A lift column's front skin is 2 mm aluminium with two long slots. The strip between them, 154 mm wide, is far too limp: someone leaning on it would push it into the moving carriage. Two identical stiffeners go behind it, 300 a year in all.

Datum is the strip's inner face and the deck. A foot plate, from 0 to 15 mm above the deck, and a crown plate, from 1,360 to 1,372 mm, have front edges 25 mm behind that face and can support the ends. The carriage's screw heads pass 33 mm behind the face. Sideways, each stiffener has the room from the strip's middle to 77 mm out. A push of 250 N on the strip's centre line, at mid-height, must not close the gap. Nothing may show on the front.

The plates at both ends stand 25 mm behind the skin, so a 25 mm square tube just fills that depth and bears on them. It leaves 8 mm to the screw heads.

With a 2 mm wall, I is (25⁴ - 21⁴) / 12 = 16,300 mm⁴. Over a span of about 1,345 mm one tube gives 48 x 70,000 x 16,300 / 1,345³ = 22.5 N/mm, and the pair 45 N/mm. The 250 N push moves the strip 5.6 mm, so the gap stays open; it would take about 360 N to close it, or half of that right over one tube.

A closed tube also has a flat face for bonding to the skin, which keeps screws off the front. 6063-T6 in this size is a stock section, so the part is simply sawn to 1,371 mm, starting 1 mm above the deck. It is hidden and dry, and needs no coating or holes.

The part in build123d (millimetres):

```python
"""Cover rib. It stands on z = 0, which is 1 above the deck, and its axis lies 12.5 behind the strip's inner face.
Its ends lie against the foot and the crown plate. The pair gives the strip 45 N/mm or more, so 360 N on its centre line are needed to close the 8 in front of the carriage's screws."""

from build123d import *

RIB_W = 25
RIB_WALL = 2
SPINE_TOP = 1700
CROWN_T = 12
DECK_Z = 328
DECK_T = 12
DECK_TOP = DECK_Z + DECK_T
RIB_L = SPINE_TOP + CROWN_T - DECK_TOP - 1

with BuildPart() as rib:
    with BuildSketch():
        Rectangle(RIB_W, RIB_W)
        Rectangle(RIB_W - 2 * RIB_WALL, RIB_W - 2 * RIB_WALL, mode=Mode.SUBTRACT)
    extrude(amount=RIB_L)

result = rib.part
```
